The pawl holds a handcuff's toothed bow. It lies in a 4.4 mm gap. Datum: middle of the hinge, x along it, y toward the bow's pivot at (0, 107).

- Pin: 3.2 mm, at (17, 29.8).
- Bow teeth: tips at 75 mm radius, pitch 2.2 degrees, holding flanks undercut 0.42 degrees over 2.7 mm, one at 1 degree toward +x. Mesh at least 1 mm. One tooth may pull 1,090 N toward −x.
- Rest: a ledge at y = 29, x = −13.6 to −11.2, limits travel toward the bow.
- Spring: 4 mm strip pressing toward +y at y = 28, x = −7.7 to 11.
- Lock bar: lug tops at y = 24.3. Set, one lug spans x = −10 to −7.4 and must block the pawl; released, −7 to −4.4, and must let it drop.
- Key: 3.7 mm barrel at (−17.5, 26.8), bit reaching 4 mm, presses the pawl out of mesh.

Oiled; 100,000 a year.

One lever does four jobs, and all of them fit in a single outline 4 mm thick. Its four teeth share the pull at most positions and mesh by 1.15 mm. Their holding flanks match the bow's undercut, leaning about 11 degrees, so that the shared load draws the pawl in.

The eye has a 3.5 mm radius round a 3.4 mm hole: 1,090 / (2 × 1.8 × 4) = 76 MPa. At the far end a beak reaches x = −15.25, which clears the key's barrel by 0.4 mm and lies well within the bit's sweep. The heel ends at y = 24.7, so a set bar leaves it only 0.4 mm to drop. The spring's seat lies between heel and eye.

A single tooth may hold everything, so the steel is wrought C45, hardened. It is fine-blanked with stock all round, the eye is drilled, and one broach stroke cuts teeth and lock faces true to each other.

The part in CadQuery (millimetres):

```python
"""Pawl. Ratchet teeth, a beak that the key lifts, a heel that the lock bar blocks, and the spring's seat between heel and eye."""

import math

import cadquery as cq

LOCK_T = 4
PLAY = 0.2
PIVOT = cq.Vector(0, 107)
TOOTH_R, TOOTH_H, TOOTH_FILLET, GULLET_R = 75, 2.7, 0.15, 0.55  # height to the root's corner, before it is rounded
PITCH = 2.2
LAND, UNDERCUT = 0.4, 0.42  # degrees; the undercut keeps a pull from lifting the pawl
JOURNAL_D = 3.2
PAWL_PIN = cq.Vector(17, 29.8)
TRACK_R = TOOTH_R + 0.5
LEDGE_Y = 29
PAWL_TEETH, PAWL_ANGLE, BROW_ANGLE = 4, 1, -8  # the angle of the holding flank nearest to the eye
MESH, BACKLASH = 1.15, 0.12  # depth, and degrees
EYE_R, EYE_X, SEAT_Y, STUB_W, STUB_Y = 3.5, 13, 28, 1.8, 25.2
HEEL_X, HEEL_W, HEEL_Y = -12.5, 4.5, 24.7
BEAK_X, BEAK_H, LOCK_EDGE = -15.25, 1.6, 0.3
SEAT_X = HEEL_X + HEEL_W


def swung(radius, angle):
    """A point at this radius from the bow's pivot, so many degrees from the centre line."""
    a = math.radians(angle)
    return PIVOT + cq.Vector(radius * math.sin(a), -radius * math.cos(a))


def corners(face, *points):
    """The face's corners that lie nearest to these points."""
    return [min(face.Vertices(), key=lambda v: (v.Center() - cq.Vector(point)).Length) for point in points]


def ratchet(count, angle, tip_r, way):
    """Corners of a row of teeth, three a tooth: root, tip and end of the land, and a last root.

    The first holding flank is at this angle. way is 1 for the bow's teeth and -1 for the pawl's, which face them.
    """
    tooth = ((TOOTH_H, UNDERCUT), (0, 0), (0, LAND))
    return [swung(tip_r - way * depth, angle + way * (k * PITCH + step)) for k in range(count + 1) for depth, step in tooth][:-2]


def pawl_outline():
    flank = PAWL_ANGLE - BACKLASH + UNDERCUT * MESH / TOOTH_H
    teeth = ratchet(PAWL_TEETH, flank, TOOTH_R - MESH, -1)[-2:0:-1]
    brow, throat = swung(TRACK_R, BROW_ANGLE), swung(TRACK_R, flank - UNDERCUT * (TRACK_R - TOOTH_R + MESH) / TOOTH_H)
    back = [(EYE_X + STUB_W, STUB_Y), (EYE_X, STUB_Y), (EYE_X, SEAT_Y), (SEAT_X, SEAT_Y), (SEAT_X, HEEL_Y), (HEEL_X, HEEL_Y),
            (HEEL_X, LEDGE_Y - BEAK_H), (BEAK_X, LEDGE_Y - BEAK_H), (BEAK_X, LEDGE_Y), (brow.x, LEDGE_Y), brow]
    eye = [PAWL_PIN + cq.Vector(EYE_R * math.cos(a), EYE_R * math.sin(a)) for a in map(math.radians, (-70, 15, 100))]
    wire = (
        cq.Workplane("XY")
        .polyline([eye[0], *back, *teeth, throat])
        .radiusArc(eye[2], -TRACK_R)
        .threePointArc(eye[1], eye[0])
        .close()
        .val()
    )
    pawl = cq.Face.makeFromWires(wire)
    pawl = pawl.fillet2D(LOCK_EDGE, corners(pawl, *back))
    pawl = pawl.fillet2D(TOOTH_FILLET, corners(pawl, *teeth[::3], *teeth[1::3]))
    pawl = pawl.fillet2D(GULLET_R, corners(pawl, *teeth[2::3], throat))
    return pawl.outerWire()


result = (
    cq.Workplane("XY")
    .add(pawl_outline())
    .toPending()
    .moveTo(PAWL_PIN.x, PAWL_PIN.y)
    .circle((JOURNAL_D + PLAY) / 2)
    .extrude(LOCK_T / 2, both=True)
)
```
